All supplies enter our robot arm through the piece that closes the rear of its base box. Positions are (across, up) in mm from the arm's centre line and the floor, seen from inside.

- Box: milled face ±82 across and 10 to 181 up; opening ±64 and 28 to 164; M4 threads at ±70, heights 22, 96 and 170. A gasket goes between.
- Power socket at (−14, 56), fitted from inside: barrel 44.45 diameter, M3 screws on a 39.7 square.
- Signal socket at (34, 52), fitted from outside: body 23.7 diameter, M3 screws on a 24.6 square.
- Four M8 air unions at −52, heights 39, 56, 73 and 90.
- Circuit board on M3 studs at ±53, heights 106 and 152.
- M4 earth screw at (10, 91).

Plugs are coupled by hand, and coolant may splash the outside. We build 300 arms a year.

Everything here is a hole in a flat sheet, so I laser-cut the plate from S235 and tap the small threads in a jig. A cast or milled panel would add nothing.

The plate measures 154 × 162 mm. That puts 13 mm of overlap round the opening, with the six 4.5 mm screw holes near its middle, and stays inside the box face.

I choose 4 mm thickness for the threads. An M3 thread gets eight turns, so sockets and board studs need no loose nuts inside the box. The air unions take thin M8 nuts and pass through 8.4 mm holes.

The socket holes are 45.05 and 24.3 mm, 0.6 mm over the bodies, so the screws set the position. Corners have a 6 mm radius. Tumbling breaks the cut edges, and black paint protects the steel against coolant. Before painting, the threads are plugged and a 12 mm circle round the earth screw is masked on the inside, because the earth terminal must sit on bare metal. All 13 threads run right through the plate, and the six in the box face run through into the box, so every screw and stud goes in with thread locker, which keeps coolant out. A seal under each socket's flange closes the gap round its body. The hexagons of the air unions are bedded in sealant on the outside.

CAD program (build123d, mm):

```python
"""Connector plate."""

import math
from collections import namedtuple
from build123d import *

PITCH = {2.5: 0.45, 3: 0.5, 4: 0.7, 5: 0.8, 6: 1.0, 8: 1.25, 10: 1.5, 12: 1.75}  # ISO 261 coarse
CLEAR = {2.5: 2.9, 3: 3.4, 4: 4.5, 5: 5.5, 6: 6.6, 8: 9.0}  # ISO 273 medium
LEAD_IN = 0.5
DRILL_POINT = math.tan(math.radians(20))


def corners(u, v, about=(0, 0)):
    return [(about[0] + a * u, about[1] + b * v) for a, b in ((1, 1), (-1, 1), (-1, -1), (1, -1))]


PLANES = {"X": (Plane.YZ, 1), "Y": (Plane.XZ, -1), "Z": (Plane.XY, 1)}


def way(angle):
    return Vector(math.cos(angle), math.sin(angle))


def outward(side):
    return 1 if side[0] == "+" else -1


def oblong(u0, u1, v0, v1, r):
    return [(u0 + r, v0 + r, r), (u1 - r, v0 + r, r), (u1 - r, v1 - r, r), (u0 + r, v1 - r, r)]


def pieces_of(outline):
    """The arcs and lines of an outline: centre, radius, first and last direction of the normal. A line has its two ends and no radius."""
    links = []
    for a, b in zip(outline, [*outline[1:], outline[0]]):
        p, q, bow = Vector(*a[:2]), Vector(*b[:2]), a[3] if len(a) > 3 else 0
        gap, heading = (q - p).length, math.atan2((q - p).Y, (q - p).X)
        if bow:
            ra, rb = abs(bow - a[2]), abs(bow - b[2])
            centre = p + way(heading + math.copysign(math.acos((ra * ra + gap * gap - rb * rb) / (2 * ra * gap)), bow)) * ra
            links.append((centre, bow, *(math.atan2(n.Y, n.X) for n in ((p - centre) / (bow - a[2]), (q - centre) / (bow - b[2])))))
        else:
            normal = heading - math.acos((a[2] - b[2]) / gap)
            links.append(((p + way(normal) * a[2], q + way(normal) * b[2]), 0, normal, normal))
    parts = []
    for corner, before, after in zip(outline, [links[-1], *links], links):
        parts += [(Vector(*corner[:2]), corner[2], before[3], after[2]), after]
    return [(c, r, a, a + ((b - a) % math.tau if r > 0 else -((a - b) % math.tau) if r else 0)) for c, r, a, b in parts]


def inset(outline, by):
    return [(u, v, *(r - by for r in radii)) for u, v, *radii in outline]


def wire(outline, level=0):
    up = Vector(0, 0, level)
    return Wire([Edge.make_three_point_arc(*(c + way(t) * r + up for t in (a, (a + b) / 2, b))) if r else Edge.make_line(c[0] + up, c[1] + up) for c, r, a, b in pieces_of(outline)])


def rounded(points):
    """Edges in the XZ plane through (a, b) or (a, b, corner radius)."""
    spots = [Vector(p[0], 0, p[1]) for p in points]
    edges, last = [], spots[0]
    for k in range(1, len(spots)):
        if len(points[k]) > 2:
            u, v, r = (spots[k - 1] - spots[k]).normalized(), (spots[k + 1] - spots[k]).normalized(), points[k][2]
            half = math.acos(u.dot(v)) / 2
            a, b = spots[k] + u * (r / math.tan(half)), spots[k] + v * (r / math.tan(half))
            edges += [Edge.make_line(last, a), Edge.make_three_point_arc(a, spots[k] + (u + v).normalized() * (r / math.sin(half) - r), b)]
            last = b
        else:
            edges.append(Edge.make_line(last, spots[k]))
            last = spots[k]
    return edges


def slab(axis, outline, profile):
    """An outline carried along an axis; the profile of (inset, level, corner radius) shapes its edge."""
    plane, sign = PLANES[axis]
    edges, faces = rounded([(-p[0], sign * p[1], *p[2:]) for p in profile]), []
    for c, r, a, b in pieces_of(outline):
        place = Location(c + way(a) * r if r else c[0], (0, 0, math.degrees(a)))
        for edge in edges:
            faces.append(Face.revolve(edge.moved(place), abs(math.degrees(b - a)), Axis(c, (0, 0, r))) if r else Face.extrude(edge.moved(place), c[1] - c[0]))
    faces += [Face(wire(inset(outline, p[0]), sign * p[1])) for p in (profile[0], profile[-1])]
    return Solid(Shell(faces)).fix().moved(plane.location)


def prism(axis, outline, a, b):
    return slab(axis, outline, [(0, a), (0, b)])


def spun(axis, profile, at=(0, 0)):
    """A body of revolution from a closed profile of (radius, level, corner radius)."""
    plane, sign = PLANES[axis]
    points = [(p[0], sign * p[1], *p[2:]) for p in profile]
    return Solid.revolve(Face(Wire(rounded([*points, points[0][:2]]))), 360, Axis.Z).moved(plane.location * Pos(*at) * Rot(0, 0, 97))


def rod(axis, d, a, b, at=(0, 0), taper=0):
    return spun(axis, [(0, a), (d / 2, a), (d / 2 - taper, b), (0, b)], at)


def plate(outline, thickness, openings=(), bores=(), slots=()):
    """Extrudes a flat blank into the part being built: openings are outlines, bores (d, places), slots (d, travel, angle, places)."""
    with BuildSketch() as blank:
        add(Face(wire(outline))) if isinstance(outline, list) else Circle(outline / 2)
        for opening in openings:
            add(Face(wire(opening)), mode=Mode.SUBTRACT)
        for d, places in bores:
            with Locations(*places):
                Circle(d / 2, mode=Mode.SUBTRACT)
        for d, travel, angle, places in slots:
            with Locations(*places):
                SlotCenterToCenter(travel, d, rotation=angle, mode=Mode.SUBTRACT)
    extrude(blank.sketch, thickness, dir=(0, 0, 1))


Cut = namedtuple("Cut", "kind note side top floor d at extra", defaults=(0, ((0, 0),), 0))


def tapped(note, side, top, depth, m, at, through=False):
    """Threaded to depth, or right through a wall of that depth; the core hole goes two pitches further."""
    return Cut("tap", note, side, top, top - outward(side) * (depth + through * 2.2 * PITCH[m]), m, at)


def cutter(cut):
    """The room that a feature takes out of the piece."""
    axis, out, r = cut.side[1], outward(cut.side), cut.d / 2
    top, floor = cut.top + out * 0.01, cut.floor
    if cut.kind == "face":
        return [rod(axis, 2000, top, floor)]
    if cut.kind == "pocket":
        return [prism(axis, cut.at, top, floor)]
    if cut.kind == "groove" and len(cut.at[0]) == 2:
        return [prism(axis, [(*p, r) for p in cut.at], top, floor)]
    if cut.kind == "groove":
        room = prism(axis, inset(cut.at, -r), top, floor)
        return [room if cut.extra else room - prism(axis, inset(cut.at, r), top + out, floor - out)]
    if cut.kind == "bore":
        profile = [(cut.extra / 2, top), (r, top), (r, floor), (cut.extra / 2, floor)]
    elif cut.kind == "seat":
        profile = [(0, top), (r + LEAD_IN + 0.01, top), (r, cut.top - out * LEAD_IN), (r, floor), (0, floor)]
    elif cut.kind == "drill":
        profile = [(0, top), (r, top), (r, floor), (0, floor - out * r * DRILL_POINT)]
    else:
        core, further = (r - PITCH[cut.d] / 2, 2 * PITCH[cut.d]) if cut.kind == "tap" else (r - 0.1, 1)
        profile = [(0, top), (r, top), (r, floor), (core, floor), (core, floor - out * further), (0, floor - out * (further + core * DRILL_POINT))]
    return [spun(axis, profile, at) for at in cut.at]


def machine(cuts):
    """Takes the features out of the part being built."""
    for cut in cuts:
        add(cutter(cut), mode=Mode.SUBTRACT, clean=False)


REAR_PLATE, REAR_PLATE_T = oblong(-77, 77, 15, 177, 6), 4
REAR_SCREWS = [(y, z) for y in (-70, 70) for z in (22, 96, 170)]
POWER_AT, SIGNAL_AT = (-14, 56), (34, 52)
Socket = namedtuple("Socket", "at name flange pitch barrel nose bayonet tail pin poles grams")
SOCKETS = {
    "Power socket": Socket(POWER_AT, "MIL-DTL-5015 insert 28-21, 37 poles size 16, 500 V 13 A", 50.8, 39.7, 44.45, 19, 0, 40.5, 1.6, [(33, 18), (22, 12), (11, 6), (0, 1)], 110),
    "Signal socket": Socket(SIGNAL_AT, "MIL-DTL-26482 insert 16-26, 26 poles size 20, 7.5 A, front mounted", 31, 24.6, 25.4, 11.5, 28.1, 23.7, 1, [(17, 16), (9.5, 9), (0, 1)], 35),
}
SOCKET_HOLES = [(SOCKETS["Power socket"].barrel + 0.6, [POWER_AT]), (SOCKETS["Signal socket"].tail + 0.6, [SIGNAL_AT])]
POWER_SCREWS, SIGNAL_SCREWS = (corners(socket.pitch / 2, socket.pitch / 2, socket.at) for socket in SOCKETS.values())
AIR_INLETS, EARTH_AT = [(-52, 39 + 17 * k) for k in range(4)], (10, 91)
BOARD_AT = (0, 129)
BOARD_SIZE = (116, 56)
BOARD_HOLES = corners(BOARD_SIZE[0] / 2 - 5, BOARD_SIZE[1] / 2 - 5)
BOARD_POSTS = [(BOARD_AT[0] + u, BOARD_AT[1] + v) for u, v in BOARD_HOLES]
REAR_PLATE_BLANK = dict(outline=REAR_PLATE, thickness=REAR_PLATE_T, bores=[(CLEAR[4], REAR_SCREWS), *SOCKET_HOLES, (8.4, AIR_INLETS)])
REAR_PLATE_CUTS = [
    tapped("sockets and board posts", "+Z", REAR_PLATE_T, REAR_PLATE_T, 3, POWER_SCREWS + SIGNAL_SCREWS + BOARD_POSTS, True),
    tapped("earth screw", "+Z", REAR_PLATE_T, REAR_PLATE_T, 4, [EARTH_AT], True),
]
blank = REAR_PLATE_BLANK
cuts = REAR_PLATE_CUTS

with BuildPart() as piece:
    plate(**blank)
    machine(cuts)

result = piece.part
```
